Turning the door handle of a rainproof panelboard by 90° works a three-point latch inside, and this shaft carries up to 5 N m from one to the other. Along its axis, counted inward from the door's inner face, a zinc handle is cast round it from −34 to −8 mm, an 11 × 1.5 O-ring seals it just inside −8, a bearing of 11.1 bore runs on to 3.2 and a loose ring of 11.2 bore fills most of the way to 7.4. There a cam 2 thick and then a tongue 2.5 thick sit on a square, in holes 8.15 across with 1 mm corners, and an M6 × 10 flanged screw must clamp both; the outer end lives in rain and dust, and 3,000 shafts are needed a year.

The shaft must turn smoothly in a wet seal and drive two plates without slip. It is turned from 303 stainless, which cuts freely and resists rust under the O-ring, and its square is then milled.

The round part is 11 across for bearing and O-ring. It starts at −31, so the handle covers its end with 3 of zinc, and it is knurled where the zinc grips.

At 7.4 it steps down to an 8 mm square, and the shoulder seats the cam. With 1 mm corners the square is 10.5 across them and fits within the 11 bar; sharp ones would need 11.3. It ends at 11.7, 0.2 below the tongue's face, so the screw clamps the plates and not the shaft.

The M6 thread is 12 deep for a screw that enters 9.8. Counting only an 8 mm round with a 6 mm bore, the torque gives 5,000 / 68.7 = 73 MPa.

CAD program (CadQuery, mm):

```python
"""Handle shaft. Its knurl, where the handle is cast round it, is drawn plain; its square turns cam and tongue"""

import cadquery as cq

PLATE = 2
BAR_T = 3
BAR_Z = 4.2
CAM_Z = BAR_Z + BAR_T + 0.2
TONGUE_T = 2.5
TONGUE_Z = CAM_Z + PLATE
SHAFT_D = 11
SHAFT_SQUARE = 8
SHAFT_ROOT = -31
SHAFT_END = TONGUE_Z + TONGUE_T - 0.2
SHAFT_TAP = 12
SHAFT_DRILL = 15
SQUARE_R = 1

square = (
    cq.Workplane("XY", origin=(0, 0, CAM_Z))
    .rect(SHAFT_SQUARE, SHAFT_SQUARE)
    .extrude(SHAFT_END - CAM_Z)
    .edges("|Z")
    .fillet(SQUARE_R)
)

shaft = (
    cq.Workplane("XY", origin=(0, 0, SHAFT_ROOT))
    .circle(SHAFT_D / 2)
    .extrude(CAM_Z - SHAFT_ROOT)
    .faces("<Z")
    .edges()
    .chamfer(0.5)
    .union(square)
)
shaft = shaft.faces(">Z").workplane().hole(6, SHAFT_TAP)  # M6
shaft = shaft.faces(">Z").workplane().hole(5, SHAFT_DRILL)

result = shaft
```
